Inspectors reach into a transformer's oil tank through a round opening in its end wall. This part joins the wall to the flange that carries the cover.

- Wall: 8 mm steel with a 400.3 mm hole. The part ends flush with the wall's inner face.
- Flange: 20 mm thick, bore 400.3 mm, on the same axis. The part ends level with the floor of its gasket recess, 115 mm outside the wall's outer face.
- Clear passage: at least 340 mm.
- Pressure: full vacuum inside, or 85 kPa above the air.
- Oil-tight for the life of the tank, in hot mineral oil and outdoors.
- One per transformer, 60 a year.

Both holes call for a 400 mm outside diameter, and the two end planes give the length: 115 + 8 = 123 mm. What remains to choose is the wall.

Strength asks for little. Full vacuum puts 0.1 × 200 / 8 = 2.5 MPa round an 8 mm ring, and the cover's push of about 14 kN adds 1.5 MPa along it. Welding decides: 8 mm equals the tank's wall, so both sides of that seam heat alike. The bore is then 384 mm, well over the passage asked for.

I cut a strip of S235 plate, roll it round and close it with one seam. That suits a short ring of this diameter at 60 a year. The ends stay square and plain. A rolled ring comes out oval by a millimetre or more, and the holes leave only 0.3 mm of play. So I grind the seam flush outside, roll the ring once more and hold its outside girth to 1257 mm at most, which is 400.1 mm across; a screw jack in the bore presses it round while it slides into wall and flange for welding.

CAD program (CadQuery, mm):

```python
"""Manhole neck, along z from its flange end (z = 0) to the wall's inner face."""

import cadquery as cq

WALL = 8
MANHOLE_OUT = 115
MANHOLE_BORE = 400

length = MANHOLE_OUT + WALL

result = (
    cq.Workplane("XY")
    .circle(MANHOLE_BORE / 2)
    .circle(MANHOLE_BORE / 2 - WALL)
    .extrude(length)
)
```
